Every squeeze of a pipe cutter's lever pushes a toothed wheel on by one tooth. The part wanted is the pusher.

1. It swings on a 4.88 mm pin in the lever. While it pushes, that pin moves from 74 to 69 mm from the wheel's centre, and the wheel turns 7.6°.
2. The wheel is 3 mm thick. Its teeth have a 5.5° pitch, roots at 52.5 mm and tips at 56.3 mm radius, and 1.1 mm gullets.
3. It pushes with 1,750 N in a normal cut and 3,200 N when the lever is forced. Load must draw it into the tooth.
4. On the way back it slides over one tooth. A holding pawl swings in the same plane, on a pin 14.2 mm from this one. To open the cutter, it lifts this pawl off the wheel, bearing on its wheel side about 20 mm from its pin.
5. A 0.7 mm spring wire presses on its outer edge, about 12 mm from the pin.
6. It shares a 10.6 mm channel with a spring coil on one side and a 3 mm spacer on the other.
7. The press shop takes strip up to 4 mm.

Quantity: 200,000 a year.

A strut loaded from end to end suits this push, so the nose lies in line with the pin, 27.5 mm away. It is round, 1 mm in radius, and beds in the 1.1 mm gullet at any angle of the stroke.

The pawl is fine-blanked from 3.5 mm steel C45, hardened and nickel plated. That is within the strip limit and slightly wider than the wheel, so the whole tooth is used. The eye leaves at least 3.7 mm of metal round the 5 mm hole, more than the thickness, which suits the blanking.

Late in the stroke the next tooth's tip comes up to the line between nose and pin. The wheel side is therefore hollowed behind the nose, and the neck lies to one side of the load and bends. Its stress is estimated at 570 MPa in a normal cut and 1,040 MPa with the lever forced. Both figures still need a test.

The model, in FreeCAD:

```python
"""Drive pawl. Its round nose beds in the gullet of a tooth, in line with its pin."""

import FreeCAD as App
import Part
from FreeCAD import Vector
from math import asin, atan2, cos, degrees, hypot, radians, sin


def polar(radius, angle, centre=(0, 0)):
    return Vector(centre[0] + radius * cos(radians(angle)), centre[1] + radius * sin(radians(angle)), 0)


PIN_D = 5
PAWL_T = 3.5
DRIVE = dict(circles=[(27.5, 0, 1), (23.6, 4.8, -5), (12.5, 8.4, -8), (0, 0.3, 6.2), (0, -0.3, 6.2), (22, -3.4, 4)])


def outline(arcs):
    edges = []
    last = arcs[-1][2]
    for start, middle, end in arcs:
        edges.append(Part.LineSegment(last, start).toShape())
        edges.append(Part.Arc(start, middle, end).toShape())
        last = end
    return Part.Wire(edges)


def leg_to(point, gap):
    """Heading of a line from the origin that passes a point at a gap."""
    far = hypot(*point)
    return degrees(atan2(point[1], point[0]) - asin(gap / far))


def belt(circles):
    """Arcs of an outline that runs anticlockwise round circles; a negative radius is a hollow."""
    ways = [leg_to((b[0] - a[0], b[1] - a[1]), b[2] - a[2]) for a, b in zip(circles, circles[1:] + circles[:1])]
    halves = [((b - a + 180) % 360 - 180) / 2 for a, b in zip(ways[-1:] + ways, ways)]
    return [
        [polar(r, way - turn * half - 90, (x, y)) for turn in (2, 1, 0)]
        for (x, y, r), way, half in zip(circles, ways, halves)
    ]


pawl = DRIVE

body = Part.Face(outline(belt(pawl["circles"]))).extrude(Vector(0, 0, PAWL_T))
pin_hole = Part.makeCylinder(PIN_D / 2, PAWL_T)

result = body.cut(pin_hole).translated(Vector(0, 0, -PAWL_T / 2))
Part.show(result)
```
